A mobile scanner needs spacers that hold its covers off its structure. One kind serves two places, 18 in each machine and 540 a year.

- The gap is 78 mm in both places: from a steel bed up to the deck's sheet, and from the ring's frame back to its rear cover.
- An M5 screw enters each end, except the top of two deck posts, on which the deck only rests. Through the structure it reaches up to 13 mm in, and through the cover up to 11 mm.
- The rear cover's lead lining has 13 mm holes round the posts.
- A push of 250 N on the rear cover is shared by twelve posts. On the deck one post may take it alone, straight down.
- Covers come off for service, so the threads are used repeatedly.

At 540 a year this should be the simplest thing a lathe can make: 12 mm bright bar, faced to 78 mm, chamfered 0.5 mm and tapped M5 at both ends. Both ends are alike, so it can't be fitted the wrong way round.

Twelve millimetres is the largest common bar that passes the lining's holes. Across the post, 250/12 = 21 N on a 78 mm lever gives about 10 MPa at the drilled foot. Straight down, 250 N on the end face, which is 11 mm across less the 5 mm thread, is about 3 MPa. Strength is no issue in 6061, and the diameter serves to give the screw a broad, square seat.

The thread is 14 mm deep, so the longest screw, at 13 mm, clamps before it bottoms. The cover's screws, which come out for service, engage 10 to 11 mm of it. That is about two diameters, which lets aluminium stand repeated use.

CAD program (OpenSCAD, mm):

```openscad
// Short post.

$fn = 96;
eps = 0.01;

DECK_Z = 410;
DECK_T = 2;
POST_D = 12;
POST_THREAD = 14;
TUB_Z = [112, 318];
BED_T = 12;
BED_Z = TUB_Z[1] + BED_T;
THREAD_D = 5;
PITCH = 0.8;
CORE = 4.2;
CHAMFER = 0.5;

SHORT_POST_L = DECK_Z - DECK_T - BED_Z;
length = SHORT_POST_L;

module bore(d, depth) {
    translate([0, 0, -depth])
        cylinder(d = d, h = depth + eps);
}

// A blind thread, with the tap's run-out under it.
module tap(d, depth) {
    bore(d, depth);
    bore(CORE, depth + 3 * PITCH);
}

module bar() {
    r = POST_D / 2;
    rotate_extrude()
        polygon([
            [0, 0],
            [r - CHAMFER, 0],
            [r, CHAMFER],
            [r, length - CHAMFER],
            [r - CHAMFER, length],
            [0, length]
        ]);
}

difference() {
    bar();
    rotate([180, 0, 0])
        tap(THREAD_D, POST_THREAD);
    translate([0, 0, length])
        tap(THREAD_D, POST_THREAD);
}
```
